Between a crowned lid and a thin perforated cathode we need a frame that holds the plate flat, lets about 4 ml of hydrogen a minute escape, and drains after rinsing, when the lid stands open at 107 degrees with its rear edge down.

Datum: the middle of the face that carries the plate, x rearward, z toward the lid.
- Cathode: 280 x 251 mm, with M4 screws at (-115, 119.5), (5, 119.5), (125, 119.5), (136, -15) and the four points opposite through the centre.
- Lid: its inside is a sphere of 2,100 mm radius, peaking at z = 27.2 above x = 15. Four 7 mm bosses at (±84, ±84) end at z = 17.2 and take 3.5 mm screws.
- A strap, 12 mm wide and 0.46 mm thick, leaves the plate's back at the rear edge, centred on y = 84.
- A magnet, 10 x 25 x 10 mm, long side in y, sits at (-132, 84), with its lower face at z = 4.7.

The frame drops into a well 279 mm wide. Buffer with methanol wets it; 1,500 a year.

A solid block would be heavy and would sink in moulding, so the frame is an open ABS tray. Its 2.5 mm back follows the lid with 1 mm of clearance.

Eight ribs, 1.5 mm thick at the plate and 28 mm apart, run from front to back behind it. Draft thickens them to 1.9 to 2.2 mm where they meet the back, about 0.8 of its wall and more than the usual 0.6, so the back will sink somewhat along them; the lid hides it. Each of the nine bays has a notch of 14 x 2 mm at both ends for the gas, and the strap leaves through one of them. Two cross ribs start 8 mm above the face, so gas passes under them.

With the lid open, water gathers at the rear end of each cell. A 3 mm hole through the back lies there, 27 in all.

The plate's screws go into bosses tapped M4, 11 mm deep, that merge with the wall. Grooves of 4 x 2 mm outside the six on the long sides thin the plastic there. The magnet drops into a pocket from the back, so plastic lies between it and the wet stack.

The model, in CadQuery:

```python
"""Cathode frame. A ribbed tray whose back follows the lid; its face, which carries the cathode, lies on z = 0."""

import cadquery as cq
from math import copysign, radians, sqrt, tan

DRAFT = 3
CROWN_X = 15
CROWN_R = 2100
LID_Z = 83.5
PLATE_L = 280
CATHODE_CORNER = 5
CATHODE_T = 0.91
ANODE_Z = 53
HEAD_H = 2.4
SCREW_X, SCREW_Y = 136, 119.5  # the heads clear 260 x 210 paper
CATHODE_SCREWS = [(s * x, s * y) for s in (1, -1) for x, y in [*((x, SCREW_Y) for x in (-115, 5, 125)), (SCREW_X, -15)]]
FRAME_Z = ANODE_Z + HEAD_H + CATHODE_T
FRAME_W, FRAME_BACK, GROOVE_W, GROOVE_DEEP = 252, LID_Z - 1, 4, 2
FRAME_SEAT = 73.5
VENT_W, VENT_DEEP, BAY, BAYS = 14, 2, 28, 9
TRAY_WALL, TRAY_RIB, TRAY_DRAFT, TRAY_BOSS = 2.5, 1.5, 0.8, 7.5
FRAME_RIBS, DRAINS_X, DRAIN_D = (-50, 50), (-53, 47, 135), 3  # each cell drains through the back when the lid is open
TRAY_FIXINGS = [(x * 84, y * 3 * BAY) for x in (-1, 1) for y in (-1, 1)]
M4 = 4
M4_CORE = 3.3
M4_CORED = 2.6
TAP_DEEP = 11
TAPPING_CLEAR = 4.2
BOSS_D = 7
MAGNET_AT, MAGNET_Z, MAGNET_W, MAGNET_L, MAGNET_PLAY = (-132, 3 * BAY), 61, 10, 25, 0.15  # holds a reed switch in the base shut until the lid is about 6 degrees open
SIDES = (1, -1)


def slope(angle):
    return tan(radians(angle))


def flared(xs, ys, z0, z1, draft, t=0):
    """A rectangle between two x and two y at z0, widening toward z1, and grown by t on the sides and at z0."""
    grown = 2 * (t + abs(z1 - z0) * slope(draft))
    start = z0 - t if z1 > z0 else z0 + t
    return (
        cq.Workplane("XY", origin=(sum(xs) / 2, sum(ys) / 2, z1))
        .rect(abs(xs[1] - xs[0]) + grown, abs(ys[1] - ys[0]) + grown)
        .extrude(start - z1, taper=draft)
    )


def pins(places, d, z0, z1, draft=0.5):
    """Bosses or core pins, d across at their free end z0."""
    return (
        cq.Workplane("XY", origin=(0, 0, z1))
        .pushPoints(places)
        .circle(d / 2 + abs(z1 - z0) * slope(draft))
        .extrude(z0 - z1, taper=draft)
    )


def ball(z):
    """The sphere of the lid's crown, with its top z above the bench; the frame's face lies FRAME_Z above the bench."""
    return (
        cq.Workplane("XY")
        .sphere(CROWN_R + z - LID_Z)
        .rotate((0, 0, 0), (0, 1, 0), 90)
        .translate((CROWN_X, 0, LID_Z - CROWN_R - FRAME_Z))
    )


def frame_plan(inset=0):
    """The frame's outline, moved in by inset."""
    return (
        cq.Sketch()
        .rect(PLATE_L - 2 * inset, FRAME_W - 2 * inset)
        .vertices()
        .chamfer(CATHODE_CORNER - (2 - sqrt(2)) * inset)
        .reset()
    )


def bays(screws):
    """The room in a tray, less its ribs from front to back and the screws' bosses, which run out into the wall."""
    s = frame_plan(TRAY_WALL).rarray(1, BAY, 1, BAYS - 1).rect(PLATE_L, TRAY_RIB, mode="s").reset()
    for x, y in screws:
        if abs(x) == SCREW_X:
            centre, angle = (x + copysign(TRAY_BOSS, x), y), 0
        else:
            centre, angle = (x, y + copysign(TRAY_BOSS, y)), 90
        s = s.push([centre]).slot(2 * TRAY_BOSS, TRAY_BOSS, angle, mode="s").reset()
    return s


def magnet_pocket(t):
    """The magnet's pocket in the frame's back, grown by t."""
    half = (MAGNET_W / 2 + MAGNET_PLAY, MAGNET_L / 2 + MAGNET_PLAY)
    xs, ys = [(c - h, c + h) for c, h in zip(MAGNET_AT, half)]
    return flared(xs, ys, MAGNET_Z - FRAME_Z, LID_Z - FRAME_Z, TRAY_DRAFT, t)


tapped = True

high, seat = LID_Z - FRAME_Z, FRAME_SEAT - FRAME_Z

grooves = [(x, copysign(FRAME_W / 2, y)) for x, y in CATHODE_SCREWS if abs(y) == SCREW_Y]
outline = frame_plan().push(grooves).rect(GROOVE_W, 2 * GROOVE_DEEP, mode="s").reset()
room = (
    cq.Workplane("XY")
    .placeSketch(bays(CATHODE_SCREWS))
    .extrude(high, taper=TRAY_DRAFT)
    .intersect(ball(FRAME_BACK - TRAY_WALL))
)
frame = (
    cq.Workplane("XY")
    .placeSketch(outline)
    .extrude(high, taper=TRAY_DRAFT)
    .intersect(ball(FRAME_BACK))
    .cut(room)
)

inside = pins(TRAY_FIXINGS, BOSS_D + 1 + 2 * TRAY_WALL, seat - TRAY_WALL, high, TRAY_DRAFT)
for x in FRAME_RIBS:  # low cross ribs let the gas pass
    inside = inside.union(
        flared((x - TRAY_RIB / 2, x + TRAY_RIB / 2), (2 - FRAME_W / 2, FRAME_W / 2 - 2), 4 * VENT_DEEP, high, TRAY_DRAFT)
    )
inside = inside.union(magnet_pocket(TRAY_WALL - 0.5)).intersect(ball(FRAME_BACK - 1))

frame = (
    frame.union(inside)
    .cut(magnet_pocket(0))
    .cut(pins(TRAY_FIXINGS, BOSS_D + 1, seat, high, TRAY_DRAFT))
    .cut(pins(TRAY_FIXINGS, TAPPING_CLEAR, 0, high, 0))
)

middles = [(k - BAYS // 2) * BAY for k in range(BAYS)]
frame = frame.cut(pins([(x, y) for x in DRAINS_X for y in middles], DRAIN_D, 4 * VENT_DEEP, high))
for s in SIDES:
    for y in middles:
        frame = frame.cut(
            flared((s * (PLATE_L / 2 - 2 * TRAY_WALL), s * PLATE_L), (y - VENT_W / 2, y + VENT_W / 2), VENT_DEEP, -1, DRAFT)
        )

if tapped:
    frame = frame.cut(pins(CATHODE_SCREWS, M4_CORE, 0, high, 0)).cut(pins(CATHODE_SCREWS, M4, 0, TAP_DEEP, 0))
else:
    frame = frame.cut(pins(CATHODE_SCREWS, M4_CORED, high, 0, 0.6))

result = frame
```
